This is the moving jaw of a bench vise, with the slide that guides it. Datum: the screw's axis and the jaw's gripping face; "ahead" is toward the user.

- Tunnel in the body: 55 wide, 79 high, centred on the axis. At full opening its rear end is 295 mm behind the gripping face.
- Fixed nut inside the slide: 33 wide, standing on the tunnel's floor, top 16.5 mm above the axis. Closed, it comes to 14 mm behind the face.
- Screw: 23.9 mm journal; 46 mm flange, thrust face 88 ahead, on a washer 35 mm across and 2 thick. A 38 mm collar, 20 long, starts 30 mm behind the thrust face; its set screw is reached from below.
- Facing: 114 × 35 × 19 mm, centred 110 above the axis, with a back groove 14.2 × 6.5 mm and two M6 screws at ±38 mm.

Loads: 10 kN forward on the facing, 11.6 kN from the flange. Filings. 2,000 a year.

The jaw is tipped by 10 kN × 110 mm = 1,100 N·m, and the slide must carry that while straddling a fixed nut. So the slide is a channel open below, 54.8 × 78.8 mm outside, with 0.2 mm of play in the tunnel.

The channel is 37 mm wide and clears the nut by 2 mm a side. That leaves 8.9 mm walls and a 14.3 mm top. The top sees about 30 MPa of tension, and the lower edges 47 MPa of compression, which suits cast iron. The slide ends 297 mm behind the face, so it fills the tunnel even at full opening.

One sand casting joins slide, curved horn and jaw head; a core makes the channel and a 52 mm wide room for the collar, open below for its set screw. The front wall is 28 mm thick, bored 24 mm, with a 48 mm recess for washer and flange. A 14 × 6 mm tongue locates the facing. Sliding faces, tongue and nose are milled.

The model, in CadQuery:

```python
"""Front jaw."""

import cadquery as cq

DRAFT, STOCK, PLAY = 1.5, 2.5, 0.2
SLIDE_W, SLIDE_H = 55, 79
FLOOR_Z = -SLIDE_H / 2
JAW_W, JAW_Z, FACING_H, FACING_T, TONGUE_H, TONGUE_T = 114, 110, 35, 19, 14, 6
JAW_TOP, JAW_LOW, CAST_FACE = JAW_Z + FACING_H / 2, JAW_Z - FACING_H / 2, FACING_T - TONGUE_T - STOCK
FIXING_Y = (-38, 38)
FIXING_DEPTH = 15
SLIDE_END, SLIDE_START = -297, -14
CHANNEL_W, CHANNEL_TOP, ROOM_X, ROOM_HALF, WALL_X, WALL_TOP, WALL_CUT = 37, 25, 33, 26, 58, 21, 16
NOSE_X, NOSE_RECESS = 86, 48
HORN = [((21, -44), (99, -44), 35, 15, 5), ((22, -25), (104, -25), 35, 18, 6), ((24, -6), (108, -4), 35, 20, 7),
        ((25, 12), (110, 17), 35, 21, 8), ((26, 32), (98, 38), 35, 12, 14), ((28, 50), (86, 58), 35, 5, 19),
        ((29, 67), (77, 82), 35, 4, 21), ((28, 83), (60, 104), 37, 4, 18), ((25, 95), (43, 118), 45, 3, 10),
        ((21, 100), (28, 125), 54, 3, 7)]
JOURNAL_D = 24
COLLAR_D = 38
COLLAR_EDGE = 1.5


def box(x0, x1, half, z0, z1):
    """A block that lies evenly about the middle plane."""
    return cq.Workplane(origin=(x0, 0, z0)).box(x1 - x0, 2 * half, z1 - z0, centered=(False, True, False))


def rounded(outline):
    """A face through corners (u, v), or (u, v, radius) where they are rounded."""
    points = [corner[:2] for corner in outline]
    face = cq.Sketch().polygon([*points, points[0]])
    for u, v, radius in [corner for corner in outline if len(corner) == 3]:
        face = face.reset().vertices(cq.selectors.NearestToPointSelector((u, v, 0))).fillet(radius)
    return face.reset()


def mirrored(side):
    """The same, from the corners on one side of the u axis."""
    return rounded([*side, *[(u, -v, *radius) for u, v, *radius in side[::-1] if v]])


def drafted(outline, half, angle=DRAFT):
    """A side outline of (x, z), drawn with draft to both sides of the parting plane."""
    return cq.Workplane("XZ").placeSketch(rounded(outline)).extrude(half, taper=angle).mirror("XZ", union=True)


def facing_seat():
    """What is cut from a jaw for its facing: a rebate on each side of the tongue, a flush top, and two tapped holes."""
    crest = FACING_T - TONGUE_T
    holes = cq.Workplane("YZ", origin=(crest, 0, JAW_Z)).pushPoints([(y, 0) for y in FIXING_Y])
    return (
        box(0, FACING_T, JAW_W, JAW_LOW - 2, JAW_TOP + 2)
        .union(box(-JAW_W, JAW_W, JAW_W, JAW_TOP, JAW_TOP + STOCK))
        .cut(box(crest, JAW_W, JAW_W, JAW_Z - TONGUE_H / 2, JAW_Z + TONGUE_H / 2))
        .union(holes.circle(3).extrude(FIXING_DEPTH))
        .union(holes.circle(2.5).extrude(FIXING_DEPTH + 3))
    )


def horn_section(throat, back, half, crown, corner):
    """A rounded section from throat to back, crowned at the parting plane."""
    start = cq.Vector(throat[0], 0, throat[1])
    across = cq.Vector(back[0], 0, back[1]) - start
    deep = across.Length
    plane = cq.Plane(origin=start, xDir=across, normal=across.cross(cq.Vector(0, 1, 0)))
    inner = cq.Edge.makeThreePointArc(cq.Vector(2, half, 0), cq.Vector(0, 0, 0), cq.Vector(2, -half, 0))
    outer = cq.Edge.makeThreePointArc(
        cq.Vector(deep - crown, -half, 0), cq.Vector(deep, 0, 0), cq.Vector(deep - crown, half, 0)
    )
    sides = [
        cq.Edge.makeLine(inner.endPoint(), outer.startPoint()),
        cq.Edge.makeLine(outer.endPoint(), inner.startPoint()),
    ]
    face = cq.Face.makeFromWires(cq.Wire.combine([inner, outer, *sides])[0])
    face = face.fillet2D(corner, [v for v in face.Vertices() if v.X > 3])
    face = face.fillet2D(3, [v for v in face.Vertices() if v.X < 3])
    return face.outerWire().moved(plane.location)


def front_jaw_casting():
    low, half = FLOOR_Z - 3, SLIDE_W / 2 - 0.5
    # sweeps up and out from the slide into the horn
    neck = drafted(
        [(SLIDE_START - 2, low), (40, low), (40, 75), (32, 75), (30, 39, 31), (SLIDE_START - 2, 39)], 40
    ).intersect(
        cq.Workplane()
        .placeSketch(mirrored([(SLIDE_START - 5, half), (21, half, 14), (29, 34), (40, 33)]))
        .extrude(80, both=True)
    )
    horn = cq.Workplane(obj=cq.Solid.makeLoft([horn_section(*row) for row in HORN]))
    # The nose is flat below the hood that covers the screw's flange.
    horn = horn.cut(drafted([(88, -50), (120, -50), (120, 6), (93, 11, 3)], 40, angle=-3))
    # Slide and head
    slide = drafted(
        [(SLIDE_END, low), (SLIDE_START, low), (SLIDE_START, -low), (SLIDE_END, -low)], SLIDE_W / 2 + STOCK
    )
    head = drafted(
        [(CAST_FACE, JAW_LOW - 0.5), (38, 99, 14), (41, 117.5), (25, JAW_TOP + 1.5, 30), (CAST_FACE, JAW_TOP + 1.5)],
        JAW_W / 2,
        angle=1.2,
    )
    return horn.union(neck).union(slide).union(head)


def front_jaw_core():
    """The channel for screw and nut, and a wider room for the collar; both run out below."""
    room = box(ROOM_X, WALL_X - 2, ROOM_HALF, FLOOR_Z - 25, CHANNEL_TOP + 5).edges("|Z or >Z").fillet(4)
    channel = (
        box(SLIDE_END - 20, ROOM_X + 7, CHANNEL_W / 2, FLOOR_Z - 25, CHANNEL_TOP)
        .edges("|X and >Z")
        .fillet(14)
    )
    return channel.union(room)


part = front_jaw_casting().cut(front_jaw_core())

# Sole, sides and top of the slide
part = part.cut(box(SLIDE_END, 120, JAW_W, FLOOR_Z - 10, FLOOR_Z))
part = part.cut(
    cq.Workplane("YZ", origin=(SLIDE_START, 0, 0))
    .rect(2 * SLIDE_W, 2 * SLIDE_H)
    .moveTo(0, -PLAY / 2)
    .rect(SLIDE_W - PLAY, SLIDE_H - PLAY)
    .extrude(SLIDE_END - SLIDE_START)
)
part = part.cut(facing_seat())

# Front wall: face for the collar, recess for washer and flange, bore for the journal
part = part.cut(
    cq.Workplane(origin=(WALL_X - WALL_CUT / 2, 0, FLOOR_Z))
    .slot2D(COLLAR_D - 2 * COLLAR_EDGE + WALL_CUT, WALL_CUT, 90)
    .extrude(WALL_TOP - FLOOR_Z)
)
nose = cq.Workplane("YZ", origin=(NOSE_X, 0, 0))
part = part.cut(nose.circle(NOSE_RECESS / 2).extrude(30))
part = part.cut(nose.circle(JOURNAL_D / 2).extrude(-30))

result = part
```
